At the end of a robot's wrist, this housing tilts between the cheeks of a fork 204 mm wide and holds the last motor and its reducer. From the point where the tilt axis (y) crosses the tool axis (x), the motor's face lies at x 42, facing back, with an 80 mm pilot and four M6 on a 115 mm circle; the reducer's lies at x 120, facing forward, with a 148 mm pilot and eighteen M8 on a 166 mm circle, and the two share an oil-filled space. A trunnion with a 62 mm pilot and eight M10 on an 80 mm circle meets each side at y ±99; the one at −y drives with up to 2.25 kN m, and two cables of 11 and 7 mm come in through the other to the motor, which is 100 mm square. Round each trunnion a bearing spacer 110 mm across bears on the same side face, and the driving trunnion has a hole for a 10 mm pin at x 40, z 0. For calibration, two 6 mm gauge holes must stand in line at zero with their mates: one on top of the +y cheek at x 0, and one in the +y side of the tool flange at z 0. The need is 2,000 a year, and wash water reaches the outside.

The motor has to sit across the tilt axis, between the trunnions. So the body is a round drum in front of that axis, with two ears that reach back beside the motor. The ears start 70 mm from the centre, which leaves 20 mm beside the motor.

A ductile iron sand casting forms drum and ears in one. It is milled from four sides, the motor seat is turned and the reducer seat ground, since both must line up on the tool axis.

The drum is hollow between the two seats and holds the oil, with a filling plug on top. The +y ear is cored through at 52 mm for the cables.

All the drive torque enters at the −y ear. Each M10 there holds 2,250 / 0.040 / 8 = 7.0 kN by friction, which takes 47 kN of clamping at 0.15 and so calls for class 12.9 screws. A pin between the screws fixes the angle. The machined side faces stay 3 mm clear of the fork.

The part in build123d (millimetres):

```python
"""Tilt housing."""

import math
from collections import namedtuple
from functools import cache
from build123d import *

STOCK = 3
PRESSED = -0.02
LEAD = 0.8  # lead-in chamfer
PITCH = {3: 0.5, 4: 0.7, 5: 0.8, 6: 1, 8: 1.25, 10: 1.5, 12: 1.75, 14: 2, 16: 2, 20: 1.5, 24: 3, 27: 2}
CENTRE = [(0, 0)]


def polar(radius, angles, about=(0, 0)):
    return [(about[0] + radius * math.cos(math.radians(a)), about[1] + radius * math.sin(math.radians(a))) for a in angles]


def circle(radius, count, first=0, about=(0, 0)):
    return polar(radius, [first + 360 * k / count for k in range(count)], about)


def grid(half_u, half_v, about=(0, 0)):
    return [(about[0] + u * half_u, about[1] + v * half_v) for u, v in ((1, 1), (-1, 1), (-1, -1), (1, -1))]


def oblong(u0, u1, v0, v1):
    return [(u0, v0), (u1, v0), (u1, v1), (u0, v1)]


class Belt(list):
    """An outline drawn taut round circles (u, v, radius), listed anticlockwise."""


Motor = namedtuple("Motor", "side length flange pilot bolt_r bolt shaft socket depth rated peak")
SMALL = Motor(100, 205, 12, 80, 57.5, 6, 25, 14, 30, 7, 18)
TILT_HALF, TILT_PILOT, TILT_BOLTS = 99, 62, circle(40, 8, 22.5)
TILT_PIN = [(40, 0)]
TILT_SEAL = (110, 130, 8)
MOTOR_6_SEAT = 42
CASE_6_SEAT = 120
CASE_6_PILOT = 148
CASE_6_BOLTS = circle(83, 18, 10)
ADD = Mode.ADD
CUT = Mode.SUBTRACT


def point(axis, level, spot=(0, 0)):
    u, v = spot[:2]
    return Vector({"X": (level, u, v), "Y": (u, level, v), "Z": (u, v, level)}[axis[-1]])


def normal(way):
    return point(way, -1 if way[0] == "-" else 1)


def place(way, level, spot=(0, 0), turn=0):
    """A spot on a face, with z pointing out of the face."""
    return Plane(point(way, level, spot), point(way, 0, (1, 0)), normal(way)).location * Rot(0, 0, turn)


def places(way, level, spots, about=(0, 0)):
    return [place(way, level, spot) for spot in shifted(spots, about)]


def shifted(spots, *origins):
    return [(u + du, v + dv) for du, dv in origins for u, v in spots]


def sketch(axis, level, shape, radius=0, inset=0):
    """The face inside a Belt, or inside corners (u, v) or (u, v, own radius), drawn smaller all round by inset."""
    spots, arcs = [complex(*c[:2]) for c in shape], []
    hand = math.copysign(1, sum((a.conjugate() * b).imag for a, b in zip(spots, spots[1:] + spots[:1])))
    for k, here in enumerate(spots):
        after = (k + 1) % len(spots)
        come, go = here - spots[k - 1], spots[after] - here
        a, b = come / abs(come), go / abs(go)
        if isinstance(shape, Belt):
            s, t = (shape[k - 1][2] - shape[k][2]) / abs(come), (shape[k][2] - shape[after][2]) / abs(go)
            first, last = a * complex(s, -math.sqrt(1 - s * s)), b * complex(t, -math.sqrt(1 - t * t))
            arcs.append([here + (shape[k][2] - inset) * n for n in (first, -1j * (last - first) / abs(last - first), last)])
            continue
        bend = math.atan2((b / a).imag, (b / a).real)
        here += hand * inset * 1j * (a + b) / (1 + math.cos(bend))
        r = shape[k][2] if len(shape[k]) > 2 else radius
        r = r and max(r - inset * hand * math.copysign(1, bend), min(r, 1))
        leg = r * math.tan(abs(bend) / 2)
        arcs.append([here - a * leg, here + (b - a) / abs(b - a) * (math.hypot(r, leg) - r), here + b * leg] if r else [here])
    arcs, edges = [[point(axis, level, (p.real, p.imag)) for p in arc] for arc in arcs], []
    for arc, following in zip(arcs, arcs[1:] + arcs[:1]):
        if len(arc) == 3:
            edges.append(Edge.make_three_point_arc(*arc))
        if (following[0] - arc[-1]).length > 1e-6:
            edges.append(Edge.make_line(arc[-1], following[0]))
    return Face(Wire(edges))


def rounded(solid, axis, level, radius):
    """The solid with its edges at that level rounded."""
    k = "XYZ".index(axis)
    return solid.fillet(radius, [e for e in solid.edges() if all(abs(tuple(e @ t)[k] - level) < 1e-4 for t in (0, 0.5, 1))])


def drafted(axis, shape, tiers, radius=0, mode=ADD):
    """An outline lofted through tiers (level, inset) or (level, inset, edge radius)."""
    solid = loft([sketch(axis, tier[0], shape, radius, tier[1]) for tier in tiers], ruled=True, mode=Mode.PRIVATE).solid()
    for level, _, edge in (tier for tier in tiers if len(tier) > 2):
        solid = rounded(solid, axis, level, edge)
    add(solid, mode=mode)


def turned(axis, profile, spots=CENTRE, mode=ADD):
    """A profile of (radius, level) or (radius, level, corner radius) revolved about the axis through each spot."""
    solid = revolve(sketch("Y", 0, profile), Axis.Z, mode=Mode.PRIVATE).solid()
    add([place("+" + axis, 0, spot, 0 if axis == "Z" else 97) * solid for spot in spots], mode=mode)


def rod(axis, start, end, d, spots=CENTRE, mode=ADD):
    turned(axis, oblong(0, d / 2, start, end), spots, mode)


def boss(axis, root, top, d, spots=CENTRE, mode=ADD):
    """A round boss with draft, d across at its top."""
    turned(axis, [(0, root), (d / 2 + abs(top - root) * 0.05, root), (d / 2, top, 2), (0, top)], spots, mode)


Cut = namedtuple("Cut", "kind name way level spots d depth core rise", defaults=(0, 0))


def faced(name, way, level, spots, d, core=0, rise=STOCK + 1):
    return Cut("face", name, way, level, spots, d, 0, core, rise)


def bored(name, way, level, spots, d, depth, core=None):
    """A seat with a lead-in, cut from a cored hole."""
    return Cut("bore", name, way, level, spots, d, depth, d - 2 * STOCK - 2 if core is None else core)


def drilled(name, way, level, spots, d, depth, rise=0):
    return Cut("drill", name, way, level, spots, d, depth, 0, rise)


def reamed(name, way, level, spots, d, depth):
    return Cut("ream", name, way, level, spots, d, depth)


def dowelled(name, way, level, spots, fit, depth=12, d=10):
    return reamed(name, way, level, spots, round(d + fit, 2), depth)


def tapped(name, way, level, spots, d, depth):
    return Cut("tap", name, way, level, spots, d, depth)


def pilot_hole(cut):
    """Diameter and full depth of the drilled hole."""
    if cut.kind == "tap":
        return round(cut.d - PITCH[cut.d] + 0.01, 1), cut.depth + 3 * PITCH[cut.d]
    return (round(cut.d) - 0.2, cut.depth + 2) if cut.kind == "ream" else (cut.d, cut.depth)


def machine(cuts):
    tools = []
    for cut in cuts:
        if cut.kind == "flat":
            tool = extrude(sketch("Z", 0, grid(cut.d[0] / 2, cut.d[1] / 2), 10), cut.rise, dir=(0, 0, 1), mode=Mode.PRIVATE)
        else:
            r = cut.d / 2
            if cut.kind == "face":
                profile = oblong(cut.core / 2, r, 0, cut.rise)
            elif cut.kind == "groove":
                profile = oblong(0, r, -cut.depth, 0)
            elif cut.kind == "bore":
                profile = [(0, 0), (r + LEAD, 0), (r, -LEAD), (r, -cut.depth), (0, -cut.depth)]
            else:
                d, deep = pilot_hole(cut)
                step = [(r, -cut.depth), (d / 2, -cut.depth)] if d < cut.d else []
                profile = [(0, cut.rise), (r, cut.rise), *step, (d / 2, -deep), (0, -deep)]
            tool = revolve(sketch("Y", 0, profile), Axis.Z, mode=Mode.PRIVATE)
        tools += [at * tool.solid() for at in places(cut.way, cut.level, cut.spots)]
    add(tools, mode=CUT)


def plug_seats(way, level, spots, wall, rise=STOCK + 1):
    """For DIN 908 M20x1.5 oil plugs."""
    return [faced("oil plug seats", way, level, spots, 30, rise=rise), tapped("oil plugs", way, level, spots, 20, wall + 4)]


def sync_hole(axis, way, level, spot):
    """One of a joint's pair of marks: they stand in line at its zero, where the two pins of the calibration gauge drop into them."""
    return drilled(f"zero mark of axis {axis}", way, level, [spot], 6, 8)


def motor_screws(motor, about=(0, 0), turn=0):
    return circle(motor.bolt_r, 4, 45 + turn, about)


def motor_seat(name, motor, way, level, at, wall, turn=0):
    return [faced(f"{name} face", way, level, [at], 2 * motor.bolt_r + 2.5 * motor.bolt, motor.pilot - 10),
            bored(f"{name} pilot", way, level, [at], motor.pilot, wall),
            tapped(f"{name} screws", way, level, motor_screws(motor, at, turn), motor.bolt, 1.5 * motor.bolt + 1)]


@cache
def tilt_housing_casting():
    with BuildPart() as part:
        turned("X", [(0, MOTOR_6_SEAT - STOCK), (80, MOTOR_6_SEAT - STOCK, 8), (82, 90, 4), (92, 96, 3), (92, CASE_6_SEAT + STOCK), (0, CASE_6_SEAT + STOCK)])
        for side in (1, -1):
            drafted("Y", Belt([(0, 0, 58), (62, 0, 40)]), [(side * 70, 0, 3), (side * 94, 2, 6)])
            boss("Y", side * 85, side * (TILT_HALF + STOCK), TILT_SEAL[0])
        turned("X", [(0, 30), (37, 30), (37, 58), (68, 58, 6), (71, 130), (0, 130)], mode=CUT)
        rod("Y", 62, 110, 52, mode=CUT)
    return part.part


MOTOR_6_CUTS = motor_seat("motor 6", SMALL, "-X", MOTOR_6_SEAT, (0, 0), 17)
TILT_HOUSING_CUTS = [
    faced("reducer 6 face", "+X", CASE_6_SEAT, CENTRE, 190, 130),
    bored("reducer 6 pilot", "+X", CASE_6_SEAT, CENTRE, CASE_6_PILOT, 21, 134),
    tapped("reducer 6 screws", "+X", CASE_6_SEAT, CASE_6_BOLTS, 8, 16),
    *plug_seats("+Z", 79, [(74, 0)], 12),
    sync_hole(5, "+Z", 58, (0, 80)), sync_hole(6, "+Y", 92, (110, 0)),
    *[cut for way, side in (("+Y", 1), ("-Y", -1)) for cut in (
        faced("trunnion face", way, side * TILT_HALF, CENTRE, TILT_SEAL[0] + 6),
        bored("trunnion pilot", way, side * TILT_HALF, CENTRE, TILT_PILOT, 6, 0),
        tapped("trunnion screws", way, side * TILT_HALF, TILT_BOLTS, 10, 17))],
    dowelled("gear pin", "-Y", -TILT_HALF, TILT_PIN, PRESSED)]
casting = tilt_housing_casting()
cuts = MOTOR_6_CUTS + TILT_HOUSING_CUTS

with BuildPart() as part:
    add(casting)
    machine(cuts)

result = part.part
```
